Five of these hold a glass encoder scale to a wafer stage, 1,000 pieces a year. Each seats on the stage's flat side face and against a shoulder square to it, and is held by two ISO 4762 M5 x 10 screws (head 8.5 mm, knurled up to 8.72, 5 high) in tapped holes 20 mm apart and 6.5 mm from the shoulder, tightened to 3 N m with at least 6 mm of thread; position errors of hole, stage and bonding jig can shift a head 0.12 mm. A 30 x 10 mm rubber pad, centred 6.5 mm from the side face, is glued on 13 mm below the shoulder and brings up to 14 N from wiping, while a read head passes 14.5 mm from the side face; the five must line up within 0.01 mm, weigh at most 15 g each and shed nothing in clean air.

Mass rules out steel: this shape weighs 11 g in aluminium 6061-T6 and about 31 g in steel. The block is 32 x 13 x 13 mm, which puts the bond face 13 mm below the shoulder, leaves 1.5 mm to the passing head and gives the pad a margin all round.

Screw force governs: at 3 N m each screw presses about 3 kN on 27 mm² (8.03 mm bearing face), or 112 MPa, within the alloy's yield. Counterbores 10 mm deep leave a 3 mm floor, so 7 mm of screw enters the stage. Their 9 mm width keeps 2 mm of wall above and below, and gives the largest head 0.14 mm a side against the 0.12 needed. The through holes are 5.5 mm.

It is milled from sawn bar. Seat, top, bond face and holes share one set-up, which keeps them square; front and counterbores follow. Outer edges and hole mouths are broken 0.2 mm to leave no burrs.

The part in CadQuery (millimetres):

```python
"""Mounting block, centred on the origin: its seat, on the stage's side face, is at +Y; its top, against the shoulder, at +Z."""

import cadquery as cq

BLOCK_L, BLOCK_W, BLOCK_H = 32, 13, 13
HOLE_PITCH = 20
HOLE_D, CBORE_D, CBORE_DEPTH = 5.5, 9, 10  # ISO 273 medium, for the stage's ISO 4762 M5 x 10 screws at 3 N m
EDGE_BREAK = 0.2

block = (
    cq.Workplane("XY")
    .box(BLOCK_L, BLOCK_W, BLOCK_H)
    .edges()
    .chamfer(EDGE_BREAK)
    .faces("<Y")
    .workplane()
    .pushPoints([(-HOLE_PITCH / 2, 0), (HOLE_PITCH / 2, 0)])
    .cboreHole(HOLE_D, CBORE_D, CBORE_DEPTH)
)
block = block.faces("<Y or >Y").edges("%CIRCLE").chamfer(EDGE_BREAK)

result = block
```
